- One side of a welded box column, up which a carriage climbs on a guide way fixed to this wall.
- It fits between front and back walls (320 x 20 mm each, 460 apart) and between foot and head plates 3,360 apart. The box is 300 wide over its side walls. The back wall has hand holes 160 wide. This wall's four edges are bevelled and welded through.
- Datum: lower front corner; sizes are given back, then up.
- Guide way: twenty M16 screws at 70 back, the first 115 up, then every 150.
- M25 cable glands: at 270 back, six from 1,480 to 1,730 up, every 50; at 310 back, 380, 1,018 and 2,720 up; at 400 back, 880 up.
- A stop button's two M4 screws sit 44 above and below the last gland.
- Column bending: 92 kN m fore-and-aft, 50 kN m sideways. A roller presses the way inward with 57 kN, 23 back.
- Twelve a year.

This is a long rectangle with holes, so it is sawn to length from wide flat bar, 460 x 20 mm, and its edges then need only the weld bevels, which aren't drawn.

The 20 mm thickness takes the M16 way screws' 18 mm of thread, or 1.1 diameters. With walls of 20 mm all round, this wall sees about 28 MPa from fore-and-aft bending beside a hand hole and 16 from sideways bending, so 44 MPa together in S355. The roller's push lands 23 mm from the front wall, which backs it up directly.

Nine of the ten glands lie nearer the middle of the wall's depth than its edges, where fore-and-aft bending is small. Threads are cut after welding, so that heat can't pull the row of way screws out of line. Every hole goes right through, and one piece therefore serves either column until its edges are bevelled, on the face that will be outside.

The part in build123d (millimetres):

```python
"""Column outer wall, drawn flat about its middle: x runs back, y up.

The places below are measured back from the column's front face, 20 ahead of this wall's front edge,
and up from the floor, 520 below its lower end.
"""

from build123d import *

TURN_LIFT = 200  # lift of the carriage at which a switch on the middle bracket changes over
BASE_H = 480
COLUMN_D = 500
COLUMN_WALL = 20
FOOT_T = 40
COLUMN_Z0, COLUMN_Z1 = BASE_H + FOOT_T, 3880
COLUMN_L = COLUMN_Z1 - COLUMN_Z0
WAY_Z0 = 565
WAY_SCREW_Y, WAY_SCREWS = 90, [70 + 150 * k for k in range(20)]
CHEEK_Z = (1130, 1870)
SWITCH_APART = 56
SWITCH_BRACKETS_Z = (720, CHEEK_Z[0] + TURN_LIFT + SWITCH_APART / 2, 3420)
STOP_BUTTON_AT = (420, 1400)
STOP_BUTTON_SCREWS = [(0, -44), (0, 44)]
LOOP_GLANDS = [(290, 2250 - 50 * k) for k in range(6)]
LIMIT_GLANDS = [(330, z + up * 180) for z, up in zip(SWITCH_BRACKETS_Z, (1, 1, -1))]
GLAND_D = 25


def shifted(points, dx, dy):
    return [(x + dx, y + dy) for x, y in points]


def holes(d, points):
    with Locations(*points):
        Circle(d / 2, mode=Mode.SUBTRACT)


def plate(size, *drilled):
    """A rectangular plate or flat bar about its middle, with (diameter, places) for each kind of hole."""
    with BuildPart() as flat:
        with BuildSketch():
            Rectangle(size[0], size[1])
            for d, points in drilled:
                holes(d, points)
        extrude(amount=size[2])
    return flat.part


COLUMN_MID = (COLUMN_D / 2, (COLUMN_Z0 + COLUMN_Z1) / 2)
SIDE_WALL = (COLUMN_D - 2 * COLUMN_WALL, COLUMN_L, COLUMN_WALL)
WAY_HOLES = [(WAY_SCREW_Y, WAY_Z0 + z) for z in WAY_SCREWS]


def on_side_wall(points):
    return shifted(points, -COLUMN_MID[0], -COLUMN_MID[1])


result = plate(SIDE_WALL, (16, on_side_wall(WAY_HOLES)), (GLAND_D, on_side_wall([*LOOP_GLANDS, *LIMIT_GLANDS, STOP_BUTTON_AT])), (4, on_side_wall(shifted(STOP_BUTTON_SCREWS, *STOP_BUTTON_AT))))
```
